Behind the stack of a small four-rotor aircraft, one piece must carry the GPS module and three antennas. Datum: midway between the two rear posts, on the floor's top face, x rearward.

The posts are knurled, 3.5 mm in diameter, at y = ±8.25. The piece goes on from above. Soft spacers press on it round each post at height 20 mm, and a plate closes the posts at 27 mm. Nothing may reach beyond x = 45 mm.

It holds:
- a GPS module of 17 × 12.5 × 5 mm, with a lead running forward;
- a video antenna with a stem of 3 to 3.5 mm;
- two receiver antennas in straws of 2.8 to 3.2 mm, at right angles to each other, or in their place one T antenna that lies across the piece.

The aircraft flies 20 to 40° nose-down; the GPS should then face the sky and the video antenna stand near upright. Expect accelerations of 12 g, crashes and rain. All fitting is by hand, without tools. 400 a year.

Everything has to snap or stretch into place and survive crashes, so the piece is TPU. It is moulded between two side slides, so no layer lines cross the flexing parts, and the three antenna bores are drilled afterwards.

Two sleeves, 20 mm tall and bored 3.4 mm, grip the 3.5 mm posts. Between them a boom runs back to a tray sloping 23° down, level at that pitch. The GPS goes in nose first under a roof that bears on its front 1.5 mm and overhangs it by 3.7 mm in all; a lip reaches 1.6 mm over the rear edge and pinches it by 0.2 mm.

The video tube leans back 38.5°, so at 20° nose-down it still leans 18.5°. The receiver tubes splay 45° either way, which sets them at right angles. All three narrow to 2.7 mm to grip; the video tube is slit so that it opens over thicker stems.

A hollow from below passes the GPS lead. A cross hole of 7.4 × 4.6 mm opens into it and takes the T antenna, whose lead runs forward the same way. Grip is to be tested, and so is the hold on the T antenna, as its hole does not narrow.

CAD program (CadQuery, mm):

```python
"""Tail mount."""

import math
import cadquery as cq

STANDOFF_D = 3.5
REAR_POST = (44.5, 8.25)  # x from the aircraft's middle, not used here: all else counts x from the posts
SLEEVE_D, SLEEVE_L, BORE_LEAD = 6.5, 20.0, 0.3
SLEEVE_TIGHT = 0.1  # sleeves and spacers stretch over the knurl
SLEEVE_BORE = STANDOFF_D - SLEEVE_TIGHT
SCOOP_AT, SCOOP_R = (-5.8, 10.7), 6.7
BOOM_W = 2 * REAR_POST[1]
BOOM_FRONT, DECK_Z = 1.5, 12.0
TRAY_END, TRAY_SLOPE = (33.2, 5.2), 23.0
TRAY_CORNER, TRAY_OPEN = 1.5, 14.2
GPS_L, GPS_W, GPS_H = 17.0, 12.5, 5.0  # the GPS module, which fills its pocket
GPS_SUNK, ROOF_LAND = 0.4, 1.5  # its top below the rim; the roof lies this far on its front edge
TRAY_WALL, ROOF_T, ROOF_L = 1.5, 2.0, 4.3
LIP_W, LIP_REACH, LIP_PINCH = 7.0, 1.6, 0.2  # over the module's rear edge, and down onto it
LIP_PROUD = 0.6  # a ramp above the rim, thick enough to fill
TRAY_WINDOW_AT, TRAY_WINDOW = -7.6, (7.6, 8.0, 2.2)
WAIST, WAIST_FACET = (12.4, 6.0, 0), [(3.5, 0), (29.0, 0), (6.5, 10.5)]
HOLLOW, HOLLOW_H = [(0, 4.9, 0), (12.8, 4.6, 1)], 10.5  # between the legs
LOFT, LOFT_H = [(9.5, 4.2, 1), (13.4, 4.2, 1)], 14.0  # cores out the roof behind the tubes
LEAD_WAY, LEAD_WAY_H = [(11.0, 3.8, 0), (17.7, 3.8, 1)], 9.5  # from the GPS pocket into the hollow
CORE_DRAFT = 1.0
CROSS_HOLE_AT, CROSS_HOLE = (13.8, 4.3), (7.4, 4.6)
TUBE_HUB, TUBE_LEAN, TUBE_SPLAY = (3.5, 0, 10.0), 38.5, 45.0
VIDEO_TUBE = (8.0, 16.7, 3.4, 2.0, 2.7)  # springs open at its slit over an antenna stem of 3 to 3.5
RADIO_TUBE = (6.8, 15.0, 3.2, 7.0, 2.7)  # stretches over the end of an antenna straw of 2.8 to 3.2
TUBES = {0: VIDEO_TUBE, -TUBE_SPLAY: RADIO_TUBE, TUBE_SPLAY: RADIO_TUBE}
TUBE_SLIT, SLIT_DEPTH, TUBE_EDGE_R, DRILL_ANGLE = 1.4, 2.9, 0.7, 118
HIP_L, HIP_W, HIP_FOOT, HIP_BLEND = 5.5, 6.0, 7.0, 1.5  # the roof runs on up to the video tube, and blends into it


def rounded(corners, plane):
    """A closed outline through corners (x, y, radius), with a tangent arc in each corner."""
    arcs = []
    for before, (x, y, radius), after in zip([corners[-1], *corners], corners, [*corners[1:], corners[0]]):
        at = cq.Vector(x, y)
        a, b = (cq.Vector(*before[:2]) - at).normalized(), (cq.Vector(*after[:2]) - at).normalized()
        half = a.getAngle(b) / 2
        if radius:
            back = radius / math.tan(half)
            arcs.append((at + a * back, at + (a + b).normalized() * (radius / math.sin(half) - radius), at + b * back))
        else:
            arcs.append((at,))
    start = arcs[-1][-1]
    outline = cq.Workplane(plane).moveTo(start.x, start.y)
    for arc in arcs:
        outline = outline.lineTo(arc[0].x, arc[0].y)
        if len(arc) == 3:
            outline = outline.threePointArc(arc[1], arc[2])
    return outline.close().val()


def both_sides(half):
    return half + [(x, -y, r) for x, y, r in reversed(half) if y]


def meet(p, p_angle, q, q_angle):
    """Where a line through p crosses a line through q; angles from the x axis."""
    a, b = math.radians(p_angle), math.radians(q_angle)
    run = ((q[0] - p[0]) * math.sin(b) - (q[1] - p[1]) * math.cos(b)) / math.sin(b - a)
    return p[0] + run * math.cos(a), p[1] + run * math.sin(a)


def tube_plane(splay, along=0):
    """Square to an antenna tube, at a distance along it from the hub where the three tubes meet."""
    lean = cq.Location(TUBE_HUB, (0, 1, 0), TUBE_LEAN)
    return cq.Plane(lean * cq.Location((0, 0, 0), (1, 0, 0), splay) * cq.Location((0, 0, along)))


def tray_plane(up=0):
    """The tray's rim, from its rear edge, or a plane above it."""
    rim = cq.Location((TRAY_END[0], 0, TRAY_END[1]), (0, 1, 0), TRAY_SLOPE)
    return cq.Plane(rim * cq.Location((0, 0, up)))


def on_tray(along, up):
    point = tray_plane().toWorldCoords((along, 0, up))
    return point.x, point.z


def tail_hollow():
    """Open below and ahead; the antenna bores, the cross hole and the GPS pocket open into it."""
    hollow = cq.Workplane()
    for plan, height in ((HOLLOW, HOLLOW_H), (LOFT, LOFT_H), (LEAD_WAY, LEAD_WAY_H)):
        inward = height * math.tan(math.radians(CORE_DRAFT))
        middle = (plan[0][0] + plan[1][0]) / 2
        outlines = []
        for z, less in ((0, 0), (height, inward)):
            corners = both_sides([(x - math.copysign(less, x - middle), y - less, r) for x, y, r in plan])
            outlines.append(rounded(corners, cq.Plane((0, 0, z))))
        hollow = hollow.union(cq.Workplane(obj=cq.Solid.makeLoft(outlines, True)))
    return hollow


def gps_pocket():
    """The module goes in nose first under the roof; the rear wall stretches until the lip snaps over it."""
    rear, front, top = -TRAY_WALL, -TRAY_WALL - GPS_L, -GPS_SUNK
    ceiling = on_tray(front + ROOF_LAND, top)
    profile = [on_tray(front, top), on_tray(front, top - GPS_H), on_tray(rear, top - GPS_H),
               meet(ceiling, 0, on_tray(rear, 0), 90 - TRAY_SLOPE), ceiling]
    return cq.Workplane("XZ").polyline(profile).close().extrude(GPS_W / 2, both=True)


def tray_window():
    """Its front wall stands square to the tray, its rear wall leans the other way for draft."""
    length, width, radius = TRAY_WINDOW
    above = 1 - GPS_SUNK - GPS_H
    upper_front, upper_rear = TRAY_WINDOW_AT - length / 2, TRAY_WINDOW_AT + length / 2
    front = meet(on_tray(upper_front, above), 90 - TRAY_SLOPE, (0, 0), 0)[0]
    rear = meet(on_tray(upper_rear, above), 90 + CORE_DRAFT, (0, 0), 0)[0]
    lower_y = width / 2 + GPS_H * math.tan(math.radians(CORE_DRAFT))
    lower = rounded(both_sides([(front, lower_y, radius), (rear, lower_y, radius)]), cq.Plane((0, 0, 0)))
    upper = rounded(both_sides([(upper_front, width / 2, radius), (upper_rear, width / 2, radius)]), tray_plane(above))
    return cq.Workplane(obj=cq.Solid.makeLoft([lower, upper], True))


def tetrahedron(corners):
    faces = [cq.Face.makeFromWires(cq.Wire.makePolygon(corners[:i] + corners[i + 1:], close=True)) for i in range(4)]
    return cq.Workplane(obj=cq.Solid.makeSolid(cq.Shell.makeShell(faces)))


def tail_body():
    """The tail mount before its antenna tubes are bored."""
    sleeves = [(0, -REAR_POST[1]), (0, REAR_POST[1])]
    roof_rear = -TRAY_OPEN - ROOF_T
    eave, ridge = on_tray(roof_rear - ROOF_L, ROOF_T), on_tray(roof_rear - ROOF_L - HIP_L, ROOF_T)
    hip_foot = (HIP_FOOT, DECK_Z)

    # Boom and tray, with clipped rear corners, a waist under each side and a hipped roof
    profile = [(BOOM_FRONT, 0), meet(TRAY_END, 90 - TRAY_SLOPE, (0, 0), 0), TRAY_END, on_tray(-TRAY_OPEN, 0),
               on_tray(roof_rear, ROOF_T), ridge, hip_foot, (BOOM_FRONT, DECK_Z)]
    tail = (
        cq.Workplane("XZ").polyline(profile).close().extrude(BOOM_W / 2, both=True)
        .faces(">X").edges("not |Y").chamfer(TRAY_CORNER)
    )
    for side in (-1, 1):
        for facet, (x, y, z) in ((WAIST_FACET, WAIST), ((hip_foot, eave, ridge), (ridge[0], HIP_W / 2, ridge[1]))):
            flank = [(u, side * BOOM_W / 2, v) for u, v in facet]
            tail = tail.cut(tetrahedron(flank + [(x, side * y, z)]))

    # Antenna tubes
    for splay, (outside, length, *_) in TUBES.items():
        tube = cq.Workplane(tube_plane(splay)).circle(outside / 2).extrude(length).edges(">Z").fillet(TUBE_EDGE_R)
        tail = tail.union(tube)
    ahead = cq.Workplane("YZ", origin=(BOOM_FRONT, 0, 0)).rect(2 * BOOM_W, 2 * BOOM_W).extrude(-BOOM_W)
    tail = tail.cut(ahead)
    tail = (
        tail.edges("%ELLIPSE")
        .filter(lambda e: e.Length() > 1 and e.positionAt(0.5).x > HIP_FOOT)
        .filter(lambda e: abs(e.positionAt(0.5).y) < VIDEO_TUBE[0] / 2)
        .fillet(HIP_BLEND)
    )

    # Sleeves that are scooped out at the front, and the cross hole for a T antenna
    tail = (
        tail.union(cq.Workplane().pushPoints(sleeves).circle(SLEEVE_D / 2).extrude(SLEEVE_L))
        .cut(cq.Workplane().pushPoints(sleeves).circle(SLEEVE_BORE / 2).extrude(SLEEVE_L))
        .faces("<Z").edges(cq.selectors.RadiusNthSelector(0)).chamfer(BORE_LEAD)
    )
    tail = tail.cut(
        cq.Workplane("XZ")
        .moveTo(*SCOOP_AT).circle(SCOOP_R)
        .moveTo(*CROSS_HOLE_AT).ellipse(CROSS_HOLE[0] / 2, CROSS_HOLE[1] / 2, rotation_angle=-TRAY_SLOPE / 2)
        .extrude(BOOM_W, both=True)
    )
    for room in (tail_hollow(), gps_pocket(), tray_window()):
        tail = tail.cut(room)
    outside, length = VIDEO_TUBE[:2]
    tail = tail.cut(
        cq.Workplane(tube_plane(0, length))
        .moveTo(-outside / 2, 0).rect(2 * SLIT_DEPTH, TUBE_SLIT)
        .extrude(-length - outside / 4)
    )

    # Lip on the rear wall
    tip = -TRAY_WALL - LIP_REACH
    lip = [(0, 0), (-TRAY_WALL, LIP_PROUD), (tip, 0), (tip, -GPS_SUNK - LIP_PINCH), (-TRAY_WALL, -GPS_SUNK)]
    return tail.union(
        cq.Workplane("XZ").polyline([on_tray(*corner) for corner in lip]).close().extrude(LIP_W / 2, both=True)
    )


tail = tail_body()
for splay, (_, length, mouth, depth, throat) in TUBES.items():
    tail = (
        tail.copyWorkplane(cq.Workplane(tube_plane(splay, length)))
        .hole(mouth, depth)
        .copyWorkplane(cq.Workplane(tube_plane(splay, length - depth)))
        .cskHole(throat, mouth, DRILL_ANGLE, length - depth + 1)
    )

result = tail
```
